This body joins a drill spindle to an M16 tap and houses a spring-loaded push sleeve. Distances run from the sleeve's front face at rest, toward the spindle.

- Spindle: Morse 3 socket for a DIN 228 form B shank, gauge line at 55 mm.
- Tap: 12.5 h9 shank; 10 h11 square, 13 long, shoulder at 50. Centre the shank's end.
- Sleeve: flange Ø31 to 4 mm, then tube Ø20.76 to 35. This body stops it after 5 mm inward.
- Six 4.5 mm balls in the sleeve at 22.5: at rest, held 0.25 mm inside the shank's surface; pressed, free to clear it by 0.3. They must self-lock at friction 0.1.
- Spring: Ø16.5, from 27 to 44.
- Stop pin: 4 m6 × 8 at 17.5, tip at radius 8.2, midway between balls.
- Loads: 70 N·m both ways, 500 N thrust, 200 N pull.
- Cutting oil, chips; 36 mm across at most.
- 3,000 a year.

Torque comes first, so the square socket sits inside the taper and the head carries none of it. At 3,000 a year forging dies do not pay; I turn the body from 42CrMo4 bar, then mill the tang and broach the square. The socket is 10.1 mm across and 11 long, with 14 mm undercuts at both ends; the rear one frees the broach's chips.

Five millimetres of travel must let the balls out by 0.55 mm, which needs a cone of at least 6.3° a side. Friction of 0.1 locks up to 11.4°. I choose 9°, between two 20.8 mm lands that guide the sleeve.

A 12.52 mm guide centres the shank's end. The spring sits in a 17.2 mm pocket. The pin is pressed into a 3.99 mm hole through the 32 mm band, in front of the cone, so induction hardening can spare it. Cone, socket and taper get the hard skin; the tang stays tough. The knurl gives the hand a hold.

CAD program (build123d, mm):

```python
"""Body. Heights count from its nose, which lies 9 mm from the sleeve's front face at rest, toward the spindle."""

from math import cos, pi, radians, sin, tan
from build123d import *

CHAMFER, DRILL_POINT = 0.5, 118
TAP_D, TAP_SQUARE = 12.5, 10
BAND_D, BAND_L, NOSE_CHAMFER = 32, 18, 1.5
KNURL_D, HEAD_L = 31, 37.5
NECK_D, NECK_L, NECK_R = 22.5, 3.5, 1.5
KNURL_PITCH, KNURL_HELIX, KNURL_DEPTH, KNURL_VEE = 1.6, 30, 0.4, 120
KNURL_TEETH = int(pi * KNURL_D * cos(radians(KNURL_HELIX)) / KNURL_PITCH)
KNURL_LEAD = pi * KNURL_D / tan(radians(KNURL_HELIX))
KNURL_Z0, KNURL_Z1 = BAND_L + 1.2, HEAD_L + 1
GAUGE_D, TAPER, GAUGE_L, SHANK_L = 23.825, 0.0502, 94, 99
TANG_D, TANG_T, TANG_L, TANG_R, TANG_CHAMFER = 18.5, 7.9, 20, 7, 2
TAPER_L, NECK_RAMP, TANG_RAMP = 78, 1, 1.5
TAPER_Z0 = HEAD_L + NECK_L
TAPER_Z1 = TAPER_Z0 + TAPER_L
BODY_L = TAPER_Z0 + SHANK_L
CENTRE_D, CENTRE_ANGLE = 5.3, 60  # centre hole, DIN 332 A 2.5
CENTRE_PILOT, CENTRE_L = 2.5, 5
BORE_D = 20.8  # the balls pass it when dropped fully into the sleeve, 20.56 across
BORE_L, CONE_ANGLE, CONE_Z1 = 29, 9, 19  # the wedge locks from a friction of 0.08
RELIEF_W, RELIEF_DEPTH = 2, 0.4  # run-outs for the grinding wheel
RELIEF_L = RELIEF_W + 2 * RELIEF_DEPTH
POCKET_D, FLOOR_Z, FLOOR_R = 17.2, 35, 0.5  # seat of the spring, behind a 45 degree lead-in
POCKET_Z = BORE_L + RELIEF_L + (BORE_D - POCKET_D) / 2
GUIDE_D, GUIDE_Z1, LEAD_D = TAP_D + 0.02, 38.5, 13.5
SQUARE, SQUARE_Z0, SQUARE_L, SQUARE_R = TAP_SQUARE + 0.1, 41, 11, 1
MOUTH_D, PILOT_D = 12.2, 10.4  # lead-in and pilot for the broach
UNDERCUT_D, UNDERCUT_L = 14, 4  # wider than the square's corners, so that the broach's chips fall free
SQUARE_Z1 = SQUARE_Z0 + SQUARE_L
UNDERCUTS = [(GUIDE_Z1, SQUARE_Z0), (SQUARE_Z1, SQUARE_Z1 + UNDERCUT_L)]
PILOT_L = SQUARE_Z1 + UNDERCUT_L + 1
BALL_D = 4.5
BALL_Z = 13.5
BITE = 0.25
BALL_R = (TAP_D + BALL_D) / 2 - BITE
CONE_SLOPE = tan(radians(CONE_ANGLE))
CONE_Z0 = BALL_Z - (BALL_R + BALL_D / 2 / cos(radians(CONE_ANGLE)) - BORE_D / 2) / CONE_SLOPE
PIN_D = 4
PIN_Z = 8.5
PIN_ANGLE = -42
PIN_HOLE = PIN_D - 0.01


def taper_r(z):
    """Radius of the Morse taper at height z."""
    return (GAUGE_D - TAPER * (z - BODY_L + GAUGE_L)) / 2


def cone_r(z):
    """Radius of the gripping cone at height z."""
    return BORE_D / 2 + (z - CONE_Z0) * CONE_SLOPE


def relief(r, z):
    """Section of a run-out for the grinding wheel that starts at radius r and height z."""
    return [(r, z), (r + RELIEF_DEPTH, z + RELIEF_DEPTH), (r + RELIEF_DEPTH, z + RELIEF_DEPTH + RELIEF_W), (r, z + RELIEF_L)]


def point_l(d, angle=DRILL_POINT):
    """Length of a drill's point."""
    return d / 2 / tan(radians(angle / 2))


def radial(angle, r=0, z=0):
    """Plane at radius r and height z that faces outward, with its x along the axis."""
    out = Vector(cos(radians(angle)), sin(radians(angle)))
    return Plane(out * r + Vector(0, 0, z), x_dir=(0, 0, 1), z_dir=out)


with BuildPart() as body:
    # Band, grip, neck, taper and tang
    with BuildSketch(Plane.XZ) as outline:
        Polygon((0, 0), (BAND_D / 2 - NOSE_CHAMFER, 0), (BAND_D / 2, NOSE_CHAMFER), (BAND_D / 2, BAND_L),
                (KNURL_D / 2, BAND_L + CHAMFER), (KNURL_D / 2, HEAD_L - CHAMFER),
                (KNURL_D / 2 - CHAMFER, HEAD_L), (NECK_D / 2, HEAD_L), (NECK_D / 2, TAPER_Z0 - NECK_RAMP),
                (taper_r(TAPER_Z0), TAPER_Z0), (taper_r(TAPER_Z1), TAPER_Z1),
                (TANG_D / 2, TAPER_Z1 + TANG_RAMP), (TANG_D / 2, BODY_L - TANG_CHAMFER),
                (TANG_D / 2 - TANG_CHAMFER, BODY_L), (0, BODY_L), align=None)
        fillet(outline.vertices().sort_by_distance((NECK_D / 2, HEAD_L))[0], NECK_R)
    revolve()
    # Flats of the tang
    with BuildSketch(Plane.YZ):
        with Locations((0, BODY_L)), GridLocations(TANG_T + TANG_D, 0, 2, 1):
            RectangleRounded(TANG_D, 2 * TANG_L, TANG_R)
    extrude(amount=TANG_D, both=True, mode=Mode.SUBTRACT)
    # Centre hole
    with Locations((0, 0, BODY_L)):
        CounterSinkHole(CENTRE_PILOT / 2, CENTRE_D / 2, CENTRE_L, CENTRE_ANGLE)
    # Front land, cone, rear land, spring pocket, guide and pilot
    with BuildSketch(Plane.XZ) as bore:
        Polygon((0, 0), (BORE_D / 2 + CHAMFER, 0), (BORE_D / 2, CHAMFER), (BORE_D / 2, CONE_Z0),
                *relief(cone_r(CONE_Z1), CONE_Z1), (BORE_D / 2, CONE_Z1 + RELIEF_L),
                *relief(BORE_D / 2, BORE_L)[:-1], (POCKET_D / 2, POCKET_Z), (POCKET_D / 2, FLOOR_Z),
                (GUIDE_D / 2, FLOOR_Z), (GUIDE_D / 2, SQUARE_Z0), (PILOT_D / 2, SQUARE_Z0),
                (PILOT_D / 2, PILOT_L), (0, PILOT_L + point_l(PILOT_D)), align=None)
        fillet(bore.vertices().sort_by_distance((POCKET_D / 2, FLOOR_Z))[0], FLOOR_R)
        chamfer(bore.vertices().sort_by_distance((GUIDE_D / 2, FLOOR_Z))[0], (LEAD_D - GUIDE_D) / 2)
        # Lead-in of the square, and the undercuts
        Polygon((0, SQUARE_Z0), (MOUTH_D / 2, SQUARE_Z0), (0, SQUARE_Z0 + point_l(MOUTH_D)), align=None)
        for z0, z1 in UNDERCUTS:
            with Locations((0, z0)):
                RectangleRounded(UNDERCUT_D / 2, z1 - z0, FLOOR_R, align=Align.MIN)
    revolve(mode=Mode.SUBTRACT)
    # Square socket; its corners run through the guide
    with BuildSketch(Plane.XY.offset(FLOOR_Z)):
        RectangleRounded(SQUARE, SQUARE, SQUARE_R)
    extrude(amount=SQUARE_Z1 - FLOOR_Z, mode=Mode.SUBTRACT)
    # Pin hole
    with BuildSketch(radial(PIN_ANGLE, 0, PIN_Z)):
        Circle(PIN_HOLE / 2)
    extrude(amount=BAND_D, mode=Mode.SUBTRACT)
    # Knurl: a groove of each hand, patterned round the grip
    over = 0.05
    half = (KNURL_DEPTH + over) * tan(radians(KNURL_VEE / 2))
    for hand in (1, -1):
        with BuildSketch(Plane.XZ), Locations((KNURL_D / 2, KNURL_Z0)):
            Polygon((-KNURL_DEPTH, 0), (over, -half), (over, half), align=None)
        with BuildLine():
            Helix(KNURL_LEAD, KNURL_Z1 - KNURL_Z0, KNURL_D / 2, (0, 0, KNURL_Z0), lefthand=hand < 0)
        groove = sweep(is_frenet=True, mode=Mode.PRIVATE)
        with PolarLocations(0, KNURL_TEETH, -hand * 90 / KNURL_TEETH):
            add(groove, mode=Mode.SUBTRACT)

result = body.part
```
